Please design the pad that keeps a quadcopter's battery from sliding out in flight. Two are used, one behind the other, so 400,000 a year. Each sits under a flat circuit board, in a strip 8 mm wide between screw heads. The battery is a soft pouch, 20 mm wide and 7.5 mm thick, with edges rounded to 1.3 mm. Its top passes 3.2 mm below the board. The owner pushes it in from the tail, parallel to the board, and pulls it out the same way, some hundreds of times. It weighs 11 g. The pad must hold it by pressure alone, without marking the pouch, and must not catch its front edge.

Pressure on a soft pouch calls for a soft spring, and foam is the simplest one. The pad is 4.5 mm high in a gap of 3.2 mm, so the battery squeezes it by 1.3 mm, or 29%.

A plain block would stand 1.3 mm in the way of the incoming battery. So only the front 4.5 mm of the 9 mm length is full height. From there the underside slopes up to a nose 2 mm high at the tail end, which leaves 1.2 mm for the battery's edge to enter before it meets the ramp.

All of the shape is in the side view, with corners rounded to 0.5 mm. It can therefore be die cut lying on its side from foam 6 mm thick, which becomes the pad's width and fits the 8 mm strip. The flat top is stuck to the board.

The model, in build123d:

```python
"""Foam pad. Foam wedge that presses on the battery; the ramp faces the tail. It is drawn lying on its side, as it is cut: x runs toward the tail, and y = 0 is the face stuck to the board"""

from build123d import *

PAD_L = 9
PAD_W = 6
PAD_H = 4.5
PAD_FLAT = 4.5
PAD_NOSE = 2
PAD_R = 0.5
PAD_OUTLINE = [(0, 0), (0, -PAD_H), (PAD_FLAT, -PAD_H), (PAD_L, -PAD_NOSE), (PAD_L, 0)]

with BuildPart() as pad:
    with BuildSketch() as side:
        Polygon(*PAD_OUTLINE, align=None)
        fillet(side.vertices(), PAD_R)
    extrude(amount=PAD_W)

result = pad.part
```
